The scrubbing roller of a cleaning robot is driven at one end. This journal carries the other end, and pulls out together with its end plate when the roller is changed. Measure inward from the plate's inner face.

1. Two 608 bearings (8 × 22 × 7 mm) sit side by side from 0 to 14 in a housing. Its lip, with a 16 mm bore, follows from 14 to 16.
2. The plate has a 16 mm hole on the axis.
3. The roller's end is at 18. Its socket is 12.1 mm across with two flats 10.1 apart, and 21 deep; a cone leads in over the first 3 mm, from 16 mm across to 10. The roller may have up to 2 mm of end play in all, 1 mm toward each end.
4. The load is 40 N across the axis, at up to 830 rpm.
5. It works in dirty water and hair. 1,000 a year.

The part must stay in its bearings when the plate comes off, and leave the roller's socket by a straight pull. I turn it from stainless 303, which cuts freely and does not rust in the dirty water.

The bearing end is 8 mm across, 9 µm over size for a press fit, and 15 mm long: two bearings and 1 mm more, which stands in the plate's hole. A 12 mm shoulder stops on the inner ring.

The socket end is 24 mm long. Two flats, 10 mm apart, make it turn with the roller, so nothing rubs in the socket. They stop 3 mm short of the shoulder, 1 mm clear of the roller. The tip ends 1 mm before the socket's bottom, so it stops the roller 1 mm short of the housing's lip. Nothing else does: the round part beside the shoulder slips into the cone. With a socket end of 23 mm the roller could move 2 mm, reach the lip, which stands still, and rub on it. I ask the designer of the journal at the driven end for the same 24 mm; with 23 mm there, the roller would have 3 mm of end play in all, and could rub at that end. A 1 mm chamfer on the tip helps to find the socket.

From the middle of the gripped length to the middle of the nearer bearing is 19 mm, so 40 N makes 0.76 N m, and about 15 MPa in the 8 mm journal.

CAD program (CadQuery, mm):

```python
"""Idler shaft. z = 0 is the shoulder, 14 mm inward from the plate's inner face; z points outward, to the plate."""

import cadquery as cq

ROLLER_BEARING = (8, 22, 7)
STUB_FIT = 0.009
STUB_D = 12
STUB_FLATS = 10
STUB_L = 24  # the tip stops the roller 1 mm short of the housing's lip
STUB_COLLAR = 3


def stub_profile(length):
    r = (ROLLER_BEARING[0] + STUB_FIT) / 2
    return [(STUB_D / 2 - 1, -STUB_L), (STUB_D / 2, 1 - STUB_L), (STUB_D / 2, 0), (r, 0), (r, length - 0.5), (r - 0.5, length)]


IDLER_L = 2 * ROLLER_BEARING[2] + 1
length = IDLER_L

shaft = (
    cq.Workplane("XZ")
    .polyline([(0, -STUB_L), *stub_profile(length), (0, length)])
    .close()
    .revolve(360, (0, 0, 0), (0, 1, 0))
)

flats = (
    cq.Workplane("XY", origin=(0, 0, -STUB_L))
    .pushPoints([(STUB_FLATS / 2 + 1.5, 0), (-STUB_FLATS / 2 - 1.5, 0)])
    .box(3, 16, STUB_L - STUB_COLLAR, centered=(True, True, False))
)

result = shaft.cut(flats)
```
